- Closes the outboard side of a box-shaped cradle that carries half of a 5 t load and slides across two frame beams.
- Datum: mid-plane across, and the beams' top face.
- The beams' outer faces are at ±390 mm; the cradle travels 80 mm each way, until a 15 mm bulkhead behind this wall, its face at ±470 mm, stops against a beam.
- End plates begin at ±1,092 mm. The box's underside outboard of the beams is at −111 mm.
- The top strip's underside is at +131 mm, dipping to +101 mm within ±128 mm, with 15° slopes.
- Pins are fitted through this wall at (±869, +87), head 48 mm; and at (±420, +72), (±892, −59) and (±300, +86), heads 38 mm.
- Between the cheeks and this wall, a 50 mm guide bar runs from 243 to 504 mm on each side, its axis at +48 mm; it draws out through the end plate.
- Two inner cheeks carry the pins' loads; this wall stiffens the box.
- 20 a year.

This is a plate cut to the shape of the box, 2,184 mm long so that it fits between the end plates. The upper edge follows the bent top strip, bend radii included, so the weld gap stays even.

Below, a notch spans the beams. Its sides are at ±470 mm, which is 390 plus the 80 mm of travel, flush with the bulkheads that take the stop, and its edge runs 10 mm above the beams. Outboard of the notch the wall is 242 mm deep.

The cheeks take the rollers and arms, so 6 mm of S355 is enough to close the section. Eight round holes let the pins in: 54 mm for the larger heads and 44 mm for the others, 3 mm clear all round. They only give access, so they need no boring, and the pins can be changed without opening the welded box. The guide bar lies in the way of those at ±420 and ±300 mm, so it is drawn first, on one side at a time, because these bars carry the cradle.

One laser program cuts outline and holes, and the wall is painted with the cradle.

The model, in OpenSCAD:

```openscad
// Outer wall. x = 0 is the mid-plane, and y = 1448 is the beams' top face.

$fn = 96;

THIN = 6;
PLATE = 8;
PIVOT_Z = 320;
RISE = 1000;
TOP_Z = PIVOT_Z + RISE;
ROLLER_D = 100;
TRACK_PLAY = 2;
BEAM = [60, 180, 8];
BEAM_Y = 360;
BEAM_Z = TOP_Z - ROLLER_D / 2 - TRACK_PLAY;
BEAM_OUT = BEAM_Y + BEAM[0] / 2;
BEAM_TOP = BEAM_Z + BEAM[1];
CRADLE_HALF = 1100;
CRADLE_Z = 1337;
CRADLE_TOP = 1585;
SHIFT = 75;
OVERTRAVEL = 5;
// the top is hollow between the bed rollers, for round shells from 2100 across
DIP = 30;
DIP_FLAT = 128;
DIP_ANGLE = 15;
NOTCH_Y = BEAM_OUT + SHIFT + OVERTRAVEL;
NOTCH_Z = BEAM_TOP + 10;
CRADLE_IN = CRADLE_HALF - PLATE;  // inner face of the end plates
SHELL_W = 2100;
SHELL_Z = 1600;
SHELL_BOTTOM_R = 4800;
SHELL_SIDE_R = 4000;
SHELL_SIDE_AT = [SHELL_W / 2 - SHELL_SIDE_R, 850];  // centre of a side's arc, from the shell's lowest line
BED_D = 150;
BED_Y = 300;
TIP_D = 120;
BED_AT = [BED_Y, SHELL_Z + SHELL_BOTTOM_R - sqrt(pow(SHELL_BOTTOM_R + BED_D / 2, 2) - pow(BED_Y, 2))];
JAW_REACH = 655;
JAW_LEAN = 27;
JAW_Z = 1535;
TIP_OFFSET = 75;
TIP_Z = JAW_Z + JAW_REACH * cos(JAW_LEAN) + TIP_OFFSET * sin(JAW_LEAN);
TIP_AT = [
    SHELL_SIDE_AT[0] + sqrt(pow(SHELL_SIDE_R + TIP_D / 2, 2) - pow(SHELL_Z + SHELL_SIDE_AT[1] - TIP_Z, 2)),
    TIP_Z
];
JAW_AT = [TIP_AT[0] - JAW_REACH * sin(JAW_LEAN) + TIP_OFFSET * cos(JAW_LEAN), JAW_Z];
LEVER = 148;
LEVER_ANGLE = -54;
LEVER_AT = polar(LEVER, LEVER_ANGLE - JAW_LEAN, JAW_AT);
CLAMP_AT = [420, 1520];

WALL_TOP = CRADLE_TOP - THIN;
DIP_Y = DIP_FLAT + DIP / tan(DIP_ANGLE);
DIP_SHIFT = THIN * tan(DIP_ANGLE / 2);
// the top strip bends over the wall with an inner radius of one thickness
DIP_BEND = [for (a = [0:3:DIP_ANGLE]) polar(THIN, 90 + a, [DIP_Y + DIP_SHIFT, WALL_TOP - THIN])];
UNDER_TOP = concat([[CRADLE_IN, WALL_TOP]], DIP_BEND, [[DIP_FLAT, WALL_TOP - DIP]]);
WALL_EDGE = concat([[NOTCH_Y, NOTCH_Z], [NOTCH_Y, CRADLE_Z], [CRADLE_IN, CRADLE_Z]], UNDER_TOP);

function polar(length, angle, start = [0, 0]) = start + length * [cos(angle), sin(angle)];

function mirrored(half) = concat(half, [for (i = [len(half) - 1:-1:0]) [-half[i][0], half[i][1]]]);

// Round holes on both sides of the mid-plane.
module holes(d, at) {
    for (side = [-1, 1])
        translate([side * at[0], at[1]])
            circle(d = d);
}

linear_extrude(height = THIN, center = true)
    difference() {
        polygon(mirrored(WALL_EDGE));
        // the pins go in through these
        holes(54, JAW_AT);
        holes(44, CLAMP_AT);
        holes(44, LEVER_AT);
        holes(44, BED_AT);
    }
```
